Between a punch and the driver above it, this part slides in an 89 mm guide bore and carries 200 kN, 1,000 a year. Heights are from its lower face. The punch has a 31.96 x 6 mm shank and, at radius 36 opposite the key, a 6 mm pin 8 mm high; an M12 x 25 bolt with an 18 mm head and a 2.5 mm washer draws it up, its thread starting at height 6. A key 9.96 mm wide and 22 mm long stands from radius 40.5 to 48.5, from height 11.5, on two M4 screws at heights 19 and 28. The driver has a 1 7/8-10 UNS thread, 28 mm long, in a bore relieved beyond it and 33 mm deep in all, and its foot comes down to height 37. A 20 mm square tang with 5.6 mm corners reaches down to height 28 and slides 8.5 mm; an M5 dog screw at height 40, opposite the key, limits it. Oil arrives down the centre and must reach the sliding face and the punch, whose 4 mm oil hole opens at radius 36, 45 degrees anticlockwise from the key seen from above.

I turn the holder from 42CrMo4, thread and mill it, harden the skin but leave the thread soft, and grind the sliding face to 88.97 mm. The punch flange bears on the flat lower face, so the 200 kN does not pass through the bolt.

The thread ends in a relief 6 mm wide and 44 mm across, below the thread's root. This is the weakest section: with the 20.2 mm square cavity and the limit screw's hole taken out, about 1,080 mm² remain, at 185 MPa.

A 20 mm bore gives the bolt's head a seat at height 13, above a 6.5 mm floor. The bolt then has 15.5 mm of thread in the punch. The key's seat has a round lower end for the cutter, placed low enough for the square key to lie on straight sides.

Oil passes the bolt's head into a 4 mm radial hole at height 22, which feeds a ring groove on the sliding face; a 3.5 mm branch leads down to the punch.

CAD program (CadQuery, mm):

```python
"""Holder."""

from math import cos, radians, sin
import cadquery as cq

CLOSE, FIT, PLAY, EDGE = 0.03, 0.04, 0.2, 0.5  # fit that guides the punch, other ground fits, loose fit, broken edge
PITCH = {3: 0.5, 4: 0.7, 5: 0.8, 12: 1.75, 14: 2}  # ISO metric coarse
CLEARANCE = {3: 3.4, 4: 4.5, 12: 13}
GUIDE_BORE = 89
SLOT_W = 10
SHANK_D, SHANK_H = 32, 6
PUNCH_PIN_D = 6
PUNCH_PIN_R = 36
DRAWBOLT = 12
HOLDER_D, HOLDER_H, HOLDER_TOP = GUIDE_BORE - CLOSE, 37, 69
THREAD_D = 47.625
THREAD_LEAD_IN = 1.8
NECK_RELIEF_W = 6
NECK_RELIEF_D = 44
LIMIT_SCREW = 5
LIMIT_Z = HOLDER_H + NECK_RELIEF_W / 2
NECK_BORE, BOLT_SEAT, SHANK_SEAT_H = 20, 13, SHANK_H + EDGE
OIL_D, OIL_Z, OIL_GROOVE_W, OIL_GROOVE_D = 4, 22, 3, 88
OIL_AT, OIL_R, OIL_BRANCH_D = 45, 36, 3.5  # a branch leads down through the punch's flange to its point
KEYWAY_L, KEYWAY_H = 10, 9  # takes the punch pin
KEY_T = 8
KEY_R = 40.5
KEY_Z = 11.5
KEY_SEAT_Z = 9.5
KEY_SCREW = 4
KEY_TAP = 8
KEY_HOLES = (7.5, 16.5)
TANG_W = 20
TANG_CORNER = 5.6
CAVITY_W, CAVITY_H, CAVITY_CORNER = TANG_W + PLAY, 41.5, TANG_CORNER + PLAY / 2


def radial(angle, r, z):
    """A workplane at radius r whose z points away from the tool's axis."""
    x, y = cos(radians(angle)), sin(radians(angle))
    return cq.Workplane(cq.Plane(origin=(r * x, r * y, z), xDir=(0, 0, -1), normal=(x, y, 0)))


def slot(plane, start, end, width):
    """A round-ended slot along x, from centre to centre."""
    return plane.center((start + end) / 2, 0).slot2D(abs(end - start) + width, width)


def tapped_hole(plane, size, depth):
    """A blind thread, drilled two pitches deeper."""
    thread = plane.circle(size / 2).extrude(-depth)
    drill = plane.circle((size - PITCH[size]) / 2).extrude(-depth - 2 * PITCH[size])
    return thread.union(drill)


# body, neck and thread
holder = (
    cq.Workplane("XY")
    .circle(HOLDER_D / 2).extrude(HOLDER_H)
    .faces("<Z or >Z").edges().chamfer(EDGE)
    .faces(">Z").workplane().circle(NECK_RELIEF_D / 2).extrude(NECK_RELIEF_W)
    .faces(">Z").workplane().circle(THREAD_D / 2).extrude(HOLDER_TOP - HOLDER_H - NECK_RELIEF_W)
    .faces(">Z").edges().chamfer(THREAD_LEAD_IN)
)

# oil groove
holder = holder.cut(
    cq.Workplane("XY", origin=(0, 0, OIL_Z - OIL_GROOVE_W / 2))
    .circle(HOLDER_D).circle(OIL_GROOVE_D / 2).extrude(OIL_GROOVE_W)
)

# shank seat, bores and cavity
holder = (
    holder
    .faces("<Z").workplane().hole(SHANK_D, SHANK_SEAT_H)
    .faces("<Z").edges(cq.selectors.RadiusNthSelector(0)).chamfer(EDGE)
    .faces(">Z").workplane().hole(NECK_BORE, HOLDER_TOP - BOLT_SEAT)
    .faces(">Z").workplane().hole(CLEARANCE[DRAWBOLT])
)
cavity = cq.Sketch().rect(CAVITY_W, CAVITY_W).vertices().fillet(CAVITY_CORNER)
holder = holder.cut(
    cq.Workplane("XY", origin=(0, 0, HOLDER_TOP)).placeSketch(cavity).extrude(-CAVITY_H)
)

# keyway for the punch pin
holder = holder.cut(
    cq.Workplane("XY").center(-PUNCH_PIN_R, 0)
    .slot2D(KEYWAY_L, PUNCH_PIN_D + FIT).extrude(KEYWAY_H)
)

# key seat and its screws
holder = holder.cut(
    slot(radial(0, KEY_R, 0), -KEY_SEAT_Z, -HOLDER_H - SLOT_W, SLOT_W).extrude(KEY_T)
)
for z in KEY_HOLES:
    holder = holder.cut(tapped_hole(radial(0, KEY_R, KEY_Z + z), KEY_SCREW, KEY_TAP))

# limit screw
holder = holder.cut(
    radial(180, 0, LIMIT_Z).circle(LIMIT_SCREW / 2).extrude(NECK_RELIEF_D / 2)
)

# oil hole and its branch
holder = holder.cut(radial(OIL_AT, 0, OIL_Z).circle(OIL_D / 2).extrude(HOLDER_D))
holder = holder.cut(
    cq.Workplane("XY").polarArray(OIL_R, OIL_AT, 360, 1)
    .circle(OIL_BRANCH_D / 2).extrude(OIL_Z)
)

result = holder
```
